- Keeps two guide pins in a fibre ferrule when the mating plug is drawn off them.
- Datum: ferrule axis, y across and z up; millimetres.
- Pins: 0.7 diameter at y ±2.3. Each has a groove just behind the ferrule, 0.4 diameter and 0.25 wide.
- Ferrule's rear face: 7 wide, 3 high. A ribbon, 3.1 x 0.3, leaves its centre.
- Behind lies a housing wall, open within y ±2.8 up to z 0.5. The plug's thrust, up to 12 N, passes from ferrule to wall through this part.
- It goes on from above, by hand, after the pins and ribbon are in place, and must stay on by itself.
- 200,000 a year.

The grooves leave 0.25 mm, so I take 0.2 mm strip and blank the keeper flat in one stroke. It is an arch 7 x 3 mm, the outline of the ferrule's rear, which drops over the ribbon.

Its legs pass outside the pin necks, and small barbs close 0.08 mm under each neck to hold it on. The bar across the top, 0.4 mm high over a 4.2 mm span, is the spring. Spreading the legs at 1.5 mm below it strains the bar by about 0.08/1.5 x 0.4/4.2 = 0.5%. That would bend soft steel for good, so the strip is spring-hard stainless 301.

The legs are broad outside the pins because they carry the thrust. About 7 mm² bears on the wall, so 12 N makes only 1.7 MPa.

The part in FreeCAD (millimetres):

```python
"""Pin keeper, drawn flat about the ferrule axis: x here is the brief's y, and y its z. The thickness runs along z, from the wall to the ferrule."""

import FreeCAD as App
import Part
from FreeCAD import Vector

flange_w = 7
flange_h = 3
pin_y = 2.3
pin_neck = 0.4
keeper_t, keeper_bar, keeper_barb = 0.2, 0.4, 0.08


def rounded(corners, thickness):
    """A plate from corners: x, y and a radius, 0 where it is sharp."""
    points = [Vector(x, y, 0) for x, y, r in corners]
    outline = Part.makePolygon(points + points[:1])
    plate = Part.Face(outline).extrude(Vector(0, 0, thickness))
    for x, y, r in corners:
        if r:
            middle = Vector(x, y, thickness / 2)
            corner = [e for e in plate.Edges if e.CenterOfMass.distanceToPoint(middle) < 1e-5]
            plate = plate.makeFillet(r, corner)
    return plate


def keeper_outline():
    """An arch over the ribbon. Its bar springs, and its legs snap round the grooves of the pins."""
    w, h, r = flange_w / 2, flange_h / 2, pin_neck / 2
    seat, barb = pin_y + r + 0.02, pin_y + r - keeper_barb
    leg = [(w, h, 0.3), (w, -h, 0.3), (seat + 0.2, -h, 0.1), (barb, -2 * r - 0.1, 0), (barb, -r, 0), (seat, -r / 2, 0), (seat, r + 0.02, 0.15),
           (pin_y - r, r + 0.02, 0.1), (pin_y - r, h - keeper_bar, 0.2)]
    return leg[::-1] + [(-y, z, r) for y, z, r in leg]


result = rounded(keeper_outline(), keeper_t)
Part.show(result)
```
